A satellite receiver with compass has to sit above a drone's tail, away from the power leads, together with the switch that locks out arming. Design the lower half of its housing; a lid closes it from above at z 611. IP65, 100 a year.

Datum: aircraft centre on the ground, x forward, y left, z up. Two struts end flat at z 588, centred at x -225, y ±52. Each has pilot holes for 2.9 mm screws 6 either side in y, and a 5 mm wire channel in the middle. The wires' seals are 3 long.

The receiver is 44 x 50 x 16. The switch snaps into a wall 2 thick, over a 2 mm foam gasket that its bezel squeezes to 1.35: body 19 x 12.7, bezel 25 x 19. It faces forward, where the operator reaches it from above the body.

The rear propellers sweep circles of 760 round (-474, ±418), just below z 588. Stay outside them in plan.

The propellers decide the outline. At its widest, y ±95 and x -265, the shell's rear corners pass 6 mm outside the swept circles. Its flanks and back slope inward toward the floor, which lies nearest the blades and so has far more room.

At 100 a year it is powder-printed in PA12, 2 thick, and painted to seal it. The front wall is upright, with an opening of 19.3 x 13 for the switch at y 38. The receiver lies flat on the floor beside it.

Over each strut the floor is thickened to 3, so that the wire seals fit their 5 mm holes over their whole length. Two screws a side go down into the strut.

Round the rim, a ledge 2 below the joint carries a 3 mm foam gasket, squeezed by a third. The lid's two screws come up from below through bosses outside the struts, so the lid's top has no holes. Their holes and the four over the struts open inside the gasket, so all six screws go in with sealant under their heads. Between the struts the floor is closed and flat underneath. A hollow stub there would serve no lead, screw or neighbour, and its bore would be a blind pocket where water can gather under the receiver.

The part in CadQuery (millimetres):

```python
"""Pod shell."""

import cadquery as cq

TAPPING_CLEAR = 3.3
BAND_WALL = 3
SEAL_GAP = 2
POD_FRONT = -193
POD_LOW = 588
POD_SEAM = 611
POD_WALL = 2
POD_FLOOR = (-250, 66)
POD_WAIST = (-265, 95)
POD_BLEND = 2
POD_SCREW = (-229, 74)
ROCKER_AT = (38, 600.5)
LEDGE_T, LEDGE_IN = 1.5, 5.5  # seats of the lid's gasket
STRUT_Y = 52
STRUT_W = 20
STRUT_TOP_X = -225
STRUT_SCREW_Y = 6
STRUT_BORE = 5


def both(points):
    """Each point and its mirror image across the centre line."""
    return [(x, side * y) for x, y in points for side in (1, -1)]


def symmetric(rear, y, front, radius):
    """A rounded rectangle across the centre line."""
    return (
        cq.Sketch()
        .push([((rear + front) / 2, 0)])
        .rect(front - rear, 2 * y)
        .reset()
        .vertices()
        .fillet(radius)
        .reset()
    )


def level(z):
    return cq.Workplane("XY", origin=(0, 0, z))


def bore(d, places, z, depth):
    """Round holes (or bosses) upwards from a level."""
    return level(z).pushPoints(places).circle(d / 2).extrude(depth)


def pod_body(sections, wall=0):
    """A faceted body through (rear, half width, front, z, flare) sections."""
    plans = [
        symmetric(rear + wall * flare, y - wall * flare, front - wall, 5 - wall).moved(cq.Location((0, 0, z)))
        for rear, y, front, z, flare in sections
    ]
    return cq.Workplane("XY").placeSketch(*plans).loft(ruled=True)


def pod_ring(outer, z, height):
    """A ring round the pod's waist, from this far inside its skin to the inner edge of the ledge."""
    rear, y = POD_WAIST
    body, opening = [
        level(z).placeSketch(symmetric(rear + inset, y - inset, POD_FRONT - inset, 3.5)).extrude(height)
        for inset in (outer, LEDGE_IN)
    ]
    return body.cut(opening)


POD_LIP = POD_SEAM - 3
POD_SCREWS = both([POD_SCREW])
STRUT_SCREWS = [(STRUT_TOP_X, side * STRUT_Y + y) for side in (1, -1) for y in (STRUT_SCREW_Y, -STRUT_SCREW_Y)]
ROCKER = (19, 12.7)
ROCKER_PLAY = 0.3

w, (y, z), (wide, high) = POD_WALL, ROCKER_AT, [size + ROCKER_PLAY for size in ROCKER]

outside = (
    pod_body([
        (*POD_FLOOR, POD_FRONT, POD_LOW, 1),
        (*POD_WAIST, POD_FRONT, POD_LIP, 1),
        (*POD_WAIST, POD_FRONT, POD_SEAM, 1),
    ])
    .faces("<Z")
    .edges()
    .fillet(POD_BLEND)
)
inside = pod_body([
    (*POD_FLOOR, POD_FRONT, POD_LOW + w, 0.5),
    (*POD_WAIST, POD_FRONT, POD_LIP + 1, 1.2),
    (*POD_WAIST, POD_FRONT, POD_SEAM + 1, 1.2),
], w)
bosses = bore(11, POD_SCREWS, POD_LOW, POD_SEAM - POD_LOW).intersect(outside)

# pads over the struts, which make the floor as thick as the wire seals are long
pads = (
    level(POD_LOW + w)
    .pushPoints(both([(STRUT_TOP_X, STRUT_Y)]))
    .rect(12, STRUT_W)
    .extrude(BAND_WALL - w)
    .edges("|Z")
    .fillet(3)
)
rocker = cq.Workplane("XY").box(w, wide, high).translate((POD_FRONT - w / 2, y, z))

result = (
    outside
    .cut(inside)
    .union(pod_ring(1.2, POD_SEAM - SEAL_GAP - LEDGE_T, LEDGE_T))
    .union(bosses)
    .union(pads)
    .cut(bore(TAPPING_CLEAR, POD_SCREWS, POD_LOW, POD_SEAM))
    .cut(bore(6.5, POD_SCREWS, POD_LOW, POD_LIP - POD_LOW))
    .cut(bore(TAPPING_CLEAR, STRUT_SCREWS, POD_LOW, BAND_WALL))
    .cut(bore(STRUT_BORE, both([(STRUT_TOP_X, STRUT_Y)]), POD_LOW, BAND_WALL))
    .cut(rocker)
)
```
